Each stand of our wall printer has a flat foot beam and a post, both of 50 x 25 slotted aluminium profile with 6 mm slots. The post's front face stands 290 mm behind the beam's front end. The machine's weight pulls the post toward the wall, away from that end. Design the member that ties them together. Its outer face starts at the beam's front top edge and meets the post's front face 755 mm above the beam, so it leans 21 degrees from upright. It carries about 170 N of pull, and pushes when someone shoves the machine. Bent plates join its outer face to both neighbours, each with two M5 screws 25 mm apart and 45 mm from the corner. We need 900 a year. The saw mitres up to 45 degrees off square.

A pull of 170 N is nothing for a profile with some 500 mm² of metal, so strength doesn't choose the section. The joints do. The same 50 x 25 profile has slots 25 mm apart on its wide face, just where the plates' screws fall, and it's already in the shop.

The foot is cut 21 degrees off square to sit flat on the beam, which the saw can do. The top must lie flat on the post, 69 degrees off square. That is beyond the saw, so this face is milled.

Run out fully, the long mitre would end in a knife edge at 809 mm. The piece is cut at 805, which leaves a land 1.6 mm wide. At the upper screws, 45 mm from the corner, the strut is still 17 mm deep, and the slot takes only 7.5 of that. The profile is anodised like the rest of the frame.

The part in FreeCAD (millimetres):

```python
"""Strut. Along z; its outer face is -y. It stands on the foot beam and leans on the post."""

import math
import FreeCAD as App
import Part
from FreeCAD import Vector

CELL = 25
SLOT_AT = CELL / 2
SLOT_OPEN, SLOT_LIP, SLOT_WIDE, SLOT_WALL, SLOT_DEEP, SLOT_FLOOR = 6.2, 1.8, 12, 4.5, 7.5, 6
CORE, CORNER_VOID, CORNER_VOID_AT, PROFILE_CORNER = 4.2, 3.2, 9.3, 1.5
HOLLOW = [(4.7, 10.7), (4.7, 7.2), (7.3, 4.6)]  # a quarter of the middle void
FOOT_FRONT = -335
POST_Y = -32.5
POST_FRONT = POST_Y - SLOT_AT
STRUT_LEAN = 21
STRUT_RUN = POST_FRONT - FOOT_FRONT
STRUT_L = 805  # the long mitre ends in a land


def outline(corners):
    """A face through corners (x, y) or (x, y, z)."""
    points = [Vector(*corner) for corner in corners]
    return Part.Face(Part.makePolygon(points + points[:1]))


def disc(diameter, x, y):
    return Part.Face(Part.Wire(Part.makeCircle(diameter / 2, Vector(x, y, 0))))


def profile_section(cells):
    """25 x 25 or 50 x 25 slotted profile."""
    half = [(SLOT_OPEN / 2, SLOT_AT), (SLOT_OPEN / 2, SLOT_AT - SLOT_LIP), (SLOT_WIDE / 2, SLOT_AT - SLOT_LIP), (SLOT_WIDE / 2, SLOT_AT - SLOT_WALL), (SLOT_FLOOR / 2, SLOT_AT - SLOT_DEEP)]
    slot = outline(half + [(-x, y) for x, y in half[::-1]])
    middles = [CELL * (k - (cells - 1) / 2) for k in range(cells)]
    width, depth = cells * CELL - 2 * PROFILE_CORNER, CELL - 2 * PROFILE_CORNER
    section = Part.makePlane(width, depth, Vector(-width / 2, -depth / 2, 0)).makeOffset2D(PROFILE_CORNER)
    voids = []
    for x, turn in [(x, a) for x in middles for a in (0, 180)] + [(middles[0], 90), (middles[-1], -90)]:
        place = App.Placement(Vector(x, 0, 0), App.Rotation(Vector(0, 0, 1), turn))
        voids.append(slot.transformed(place.toMatrix()))
    voids += [disc(CORE, x, 0) for x in middles]
    corner_x = middles[-1] + CORNER_VOID_AT
    voids += [disc(CORNER_VOID, x, y) for x in (-corner_x, corner_x) for y in (-CORNER_VOID_AT, CORNER_VOID_AT)]
    if cells == 2:
        side = HOLLOW + [(x, -y) for x, y in HOLLOW[::-1]]
        voids.append(outline(side + [(-x, y) for x, y in side[::-1]]))
    return section.cut(voids).Faces[0]


s, c = math.sin(math.radians(STRUT_LEAN)), math.cos(math.radians(STRUT_LEAN))

# the bar starts below z = 0, so that the foot mitre cuts its whole end
bar = profile_section(2)
bar.translate(Vector(0, 0, -CELL))
bar = bar.extrude(Vector(0, 0, STRUT_L + CELL))

# the space between the two mitres, seen from the side and wider than the bar
near, far = -CELL, 2 * CELL  # from the outer face
between = outline([
    (-2 * CELL, near - SLOT_AT, near * s / c),
    (-2 * CELL, far - SLOT_AT, far * s / c),
    (-2 * CELL, far - SLOT_AT, STRUT_RUN / s - far * c / s),
    (-2 * CELL, near - SLOT_AT, STRUT_RUN / s - near * c / s),
]).extrude(Vector(4 * CELL, 0, 0))

strut = bar.common(between)

result = strut
Part.show(result)
```
